This is the upright at either side of a 7 kg lift door, 670 mm high, that runs on vertical rails. Take the rail's centre line at the door's mid-height as datum. Two guide carriages sit on that line at ±290 mm, each with four M4 threads on a 26 mm square. Cross bars are fixed inboard, 32 and 44 mm from the line at ±320 mm. On the line at ±25 mm, two M5 screws hold the drive's link on the right or a safety tag on the left. The drive's own face stands 8 mm behind the carriages' faces and pulls with up to 157 N, 40 mm outboard. The door's middle lies 340 mm inboard. A catch bolt holds the raised door under the left upright's lower end. Only 22 mm is free outboard. Twenty a year.

Everything here lies flat against one plane, so the stile is plain flat bar: 6061, 70 x 8, sawn to 670, drilled, tapped and anodised. The 8 mm thickness brings its back level with the drive's face, so a flat link can lie across both.

The bar reaches 20 mm outboard of the rail line, which keeps it 2 mm clear of its neighbours, and 50 mm inboard to cover the cross bars' screws. The carriages slide freely, so the drive's pull works against the door's weight and inertia, 380 mm to one side, which makes 60 N·m. The carriages, 580 apart, hold that with about 103 N each even if one rail takes it all, and profile rail carriages carry kilonewtons.

All M4 holes are 4.5 mm clearance, and the two M5 holes are tapped through. Nothing is countersunk, so the same piece turned over serves the other side. The square lower end is the catch's seat.

The model, in OpenSCAD:

```openscad
/*
Door stile, as it stands on the right: x = 0 is the middle of its width,
the rail's centre line is at x = 15, outboard is +x, and y = 0 is the face
on the carriages.
*/

$fn = 96;

CLEARANCE_4 = 4.5;
P = 40;
OPENING = 640;
JAMB_X = OPENING / 2 + P;
CARRIAGE_HOLES = 26;
DOOR_HEIGHT = 670;
DOOR_RAIL_X = JAMB_X - P / 2;
DOOR_CARRIAGES = 580;
STILE_W = 70;
STILE_T = 8;
STILE_X = 325;
DOOR_BAR_W = 30;
DOOR_BAR_SCREWS = [296, 308];
DOOR_BARS = DOOR_HEIGHT - DOOR_BAR_W;
LINK_SCREWS = 50;
LINK_HOLE_D = 5;

function span(size, middle = 0) = [middle - size / 2, middle + size / 2];

module holes(d, xs, zs) {
    for (x = xs, z = zs)
        translate([x, z])
            circle(d = d);
}

// The stile's face, x across and z up
module face() {
    rail_x = DOOR_RAIL_X - STILE_X;

    difference() {
        square([STILE_W, DOOR_HEIGHT], center = true);

        // Carriages
        for (z = span(DOOR_CARRIAGES))
            holes(CLEARANCE_4, span(CARRIAGE_HOLES, rail_x), span(CARRIAGE_HOLES, z));

        // Door bars
        holes(CLEARANCE_4, [for (x = DOOR_BAR_SCREWS) x - STILE_X], span(DOOR_BARS));

        // Link
        holes(LINK_HOLE_D, [rail_x], span(LINK_SCREWS));
    }
}

module stile() {
    translate([0, STILE_T, 0])
        rotate([90, 0, 0])
            linear_extrude(height = STILE_T)
                face();
}

stile();
```
